After the coils are in, each stator slot needs closing so that no wire can reach the bore or touch iron.

Radii are from the motor axis. The tooth tips form a ledge at 40.5 mm, with a 2.8 mm mouth between them. The slot widens outward, its sides 20° apart. An insulating liner 0.25 mm thick covers both sides right up to the ledge, and leaves 6.5 mm between its legs there. The stack is 150 mm long and the liner stands out 2.5 mm at each end. The part slides in from one end over 0.95 mm enamelled wires, and is then fixed by impregnating resin.

The winding runs at about 130 °C. Nothing may stand into the mouth. There are 18 slots per motor, so 54,000 pieces a year.

A flat strip would close the mouth but leave a seam at each liner edge, where a wire could find the iron. So this is a channel: its back lies on the tooth tips, and its two legs run 2.5 mm outward inside the liner's legs.

It is die cut from 0.35 mm polyester film and formed hot. Plain polyester is marginal at 130 °C, so the film is a class F laminate faced with aramid paper. It takes little copper room, yet is stiff enough as a channel to be pushed in from the end.

The length is 155 mm, flush with the liner at both ends, so the overlap continues past the edges of the stack. The bends have a 0.5 mm inside radius, and the legs lean outward with the slot's sides.

The part in CadQuery (millimetres):

```python
"""Slot wedge. Its back lies on the tooth tips and closes the slot's mouth."""

import math
import cadquery as cq

SHEET_T = 0.5
SHEETS = 300
STACK_L = SHEETS * SHEET_T
SLOTS, TOOTH_W = 18, 7.2
SLOT_TOP_R = 40.5
SLOT_HALF = math.radians(180 / SLOTS)
LINER_T, CUFF = 0.25, 2.5  # the liner runs up under the tooth tips
WEDGE_T, WEDGE_R, WEDGE_LAP = 0.35, 0.5, 2.5  # the wedge is a channel whose legs lap the liner's from inside


def slot_side(x, inset=0):
    """Half the width at x of the slot that lies along +x; the teeth have parallel sides."""
    return x * math.tan(SLOT_HALF) - (TOOTH_W / 2 + inset) / math.cos(SLOT_HALF)


WEDGE_FLOOR = SLOT_TOP_R + WEDGE_T
WEDGE_END = SLOT_TOP_R + WEDGE_LAP


def both_sides(half):
    return half + [(x, -y) for x, y in half[::-1]]


inset, inner_end = LINER_T + WEDGE_T, WEDGE_END + WEDGE_T * math.sin(SLOT_HALF)
half = [(SLOT_TOP_R, slot_side(SLOT_TOP_R, LINER_T)), (WEDGE_END, slot_side(WEDGE_END, LINER_T)),
        (inner_end, slot_side(inner_end, inset)), (WEDGE_FLOOR, slot_side(WEDGE_FLOOR, inset))]
wedge = (
    cq.Workplane("XY")
    .polyline(both_sides(half))
    .close()
    .extrude(STACK_L + 2 * CUFF)
    .edges("|Z").filter(lambda e: abs(e.Center().x - WEDGE_FLOOR) < 0.01).fillet(WEDGE_R)
    .edges("|Z").edges("<X").fillet(WEDGE_R + WEDGE_T)
)

result = wedge
```
